This part joins the gear motor of an automatic screwdriver to the nose that carries its spindle, and puts both on one axis. Heights are from the top of the nose's flange.
- Motor: face at 8 mm, pilot 24.96 mm across and 2 mm long, four M3 threads on a 35 mm circle. Peak torque 2 N m.
- Motor housing: a 60 mm square tube on the same level, with four M3 threads on a 47 mm square.
- Nose: spigot 22.98 mm across, 1.8 mm high. A bearing sleeve inside it, 17 to 18.9 mm across, ends at 2 mm. It and the flange must be clamped, against 340 N upward in a jam.
- A flat bracket lies under the part; the housing's screws come up through it.
- The 14 mm spindle head turns up to 3 mm. Its socket gives the motor shaft 0.06 mm of play each side.
- A plate stands 31 mm behind the axis.
- The bit is earthed through this part.
- 300 a year.

Alignment decides this part. The motor's shaft may be 0.06 mm off the spindle's axis before it touches. Play at the pilot (0.02 mm) and at the spigot (0.01 mm) leaves 0.03 mm for everything else. So the 25 mm pilot seat and the 17 mm bore are milled in one holding, and the part is clocked on that bore for the 23 mm H7 seat on the other side.

That seat is 2 mm deep. Its floor must press on the bearing sleeve while the underside presses on the flange. The sleeve as it is now drawn ends level with that floor and may be loose: the two bearings in its stack may each be 0.12 mm narrow, which leaves a gap of up to 0.24 mm. So the sleeve's designer is asked to make it 0.4 mm longer, and it is faced at assembly to stand 0.01 to 0.03 mm higher than the seat is deep. Production waits for that longer sleeve. The sleeve between the two bearings keeps its length, which matches the spacer between their inner rings. The 3.5 mm of metal between the two seats carries the thrust. The bore clears the spindle's head by 1.5 mm.

The motor's screws sit in counterbores 3.2 mm deep, because the bracket covers them. At 2 N m each takes 2/(4 × 0.0175) ≈ 29 N.

The outline follows the 60 mm housing, 1 mm clear of the plate behind. The material is 6061-T6, black anodised, with the contact faces masked to carry the earth.

The model, in FreeCAD:

```python
"""Driver lower cap."""

import math
import FreeCAD as App
import Part
from FreeCAD import Vector

SIDES = (-1, 1)
DRIVER_W = 60
DRIVER_CORNER = 4
LOWER_CAP_T = 8
CASE_BOLTS = 47
GEAR_MOTOR_CIRCLE = 35
GEAR_MOTOR_PILOT = 25
NOSE_D = 23
NOSE_BORE = 17
SPIGOT_SEAT = 2
PILOT_SEAT = 2.5
CLEARANCE = {2.5: 2.9, 3: 3.4, 4: 4.5, 5: 5.5, 6: 6.6, 8: 9}
COUNTERBORE = {2.5: 5, 3: 6, 4: 8, 5: 10, 6: 11, 8: 15}


def grid(dx, dy, x=0, y=0):
    return [(x + a * dx / 2, y + b * dy / 2) for a in SIDES for b in SIDES]


def on_circle(d):
    return grid(d / math.sqrt(2), d / math.sqrt(2))


ONE = [(0, 0)]


def bore(d, z, spots=ONE):
    z0, z1 = z
    return [Part.makeCylinder(d / 2, z1 - z0, Vector(x, y, z0)) for x, y in spots]


def clearance_holes(d, spots, sink=0):
    """Through holes, with their counterbores from below."""
    holes = bore(CLEARANCE[d], (0, LOWER_CAP_T), spots)
    if sink:
        holes += bore(COUNTERBORE[d], (0, sink), spots)
    return holes


def upright_edges(shape):
    return [e for e in shape.Edges if e.BoundBox.ZLength > LOWER_CAP_T / 2]


cap = Part.makeBox(DRIVER_W, DRIVER_W, LOWER_CAP_T, Vector(-DRIVER_W / 2, -DRIVER_W / 2, 0))
cap = cap.makeChamfer(DRIVER_CORNER, upright_edges(cap))
cap = cap.makeFillet(2, upright_edges(cap))

holes = bore(NOSE_BORE, (0, LOWER_CAP_T))
holes += bore(NOSE_D, (0, SPIGOT_SEAT))  # H7; the bearing sleeve is faced to suit its depth
holes += bore(GEAR_MOTOR_PILOT, (LOWER_CAP_T - PILOT_SEAT, LOWER_CAP_T))
holes += clearance_holes(3, grid(CASE_BOLTS, CASE_BOLTS))
holes += clearance_holes(3, on_circle(GEAR_MOTOR_CIRCLE), 3.2)
for hole in holes:
    cap = cap.cut(hole)

result = cap.removeSplitter()
Part.show(result)
```
